In a motor-driven burette, an M8 x 1 stainless screw turning at 55 rpm lifts a carriage, and this nut joins the two. Take the carriage's lower face as datum: the carriage is 8 mm thick, with a 12 mm bore and three M3 threads at 13 mm radius. A pushrod with a 32 mm flange stands above the nut, is held by the same three screws, and must be centred by the nut. A preload spring, 13 mm outside, presses down on the nut's top with about 60 N. At its lowest the carriage's underside is 1.3 mm below the start of the screw's full thread. The piston needs 100 N and can stall at 250 N. Lubrication is a little grease at assembly. We build 1,500 burettes a year, with one nut in each.

The nut slides under load against stainless steel with little grease, so I turn it from phosphor bronze. Barrel, flange and thread come from one chucking, which keeps the thread square to the flange.

The barrel, 11.94 mm across, fits the carriage's bore. A flange of 32 x 3 mm lies between carriage and pushrod, and the three screws clamp all three together. On top a register of 15.3 mm, 2 mm high, centres the pushrod, and its end face seats the spring.

The nut is 13 mm long, of which 11 mm are threaded. With 250 N from the piston and 60 N from the spring, eleven turns of about 12.5 mm² each carry 310 / 137 = 2.3 MPa, which is low for bronze. The lowest 2 mm are bored out to 8.4 mm, so that the first turn stays on full thread at the bottom of the travel.

CAD program (CadQuery, mm):

```python
"""Lead nut."""

import math
import cadquery as cq


def polar(radius, degrees, centre=(0, 0)):
    return centre[0] + radius * math.cos(math.radians(degrees)), centre[1] + radius * math.sin(math.radians(degrees))


CLEAR = {3: 3.4, 4: 4.5, 5: 5.5, 6: 6.6}
SCREW_D = 8
NUT_MOUTH = (8.4, 2)
CARRIAGE = (78, 34, 8)
NUT_BARREL = 12
NUT_FLANGE = (32, 3)
NUT_PILOT = (15.3, 2)
NUT_SCREWS = [polar(13, a) for a in (30, 150, 270)]

NUT_TOP = CARRIAGE[2] + NUT_FLANGE[1]
LEAD_NUT_PROFILE = [(SCREW_D / 2, NUT_MOUTH[1]), (NUT_MOUTH[0] / 2, NUT_MOUTH[1]), (NUT_MOUTH[0] / 2, 0), (NUT_BARREL / 2 - 0.53, 0), (NUT_BARREL / 2 - 0.03, 0.5), (NUT_BARREL / 2 - 0.03, CARRIAGE[2]), (NUT_FLANGE[0] / 2, CARRIAGE[2]), (NUT_FLANGE[0] / 2, NUT_TOP), (NUT_PILOT[0] / 2, NUT_TOP),
                    (NUT_PILOT[0] / 2, NUT_TOP + NUT_PILOT[1] - 0.4), (NUT_PILOT[0] / 2 - 0.4, NUT_TOP + NUT_PILOT[1]), (SCREW_D / 2, NUT_TOP + NUT_PILOT[1])]

nut = (
    cq.Workplane("XZ")
    .polyline(LEAD_NUT_PROFILE)
    .close()
    .revolve(360, (0, 0, 0), (0, 1, 0))
    .faces(">Z")
    .workplane(origin=(0, 0, 0))
    .pushPoints(NUT_SCREWS)
    .hole(CLEAR[3])
)

result = nut
```
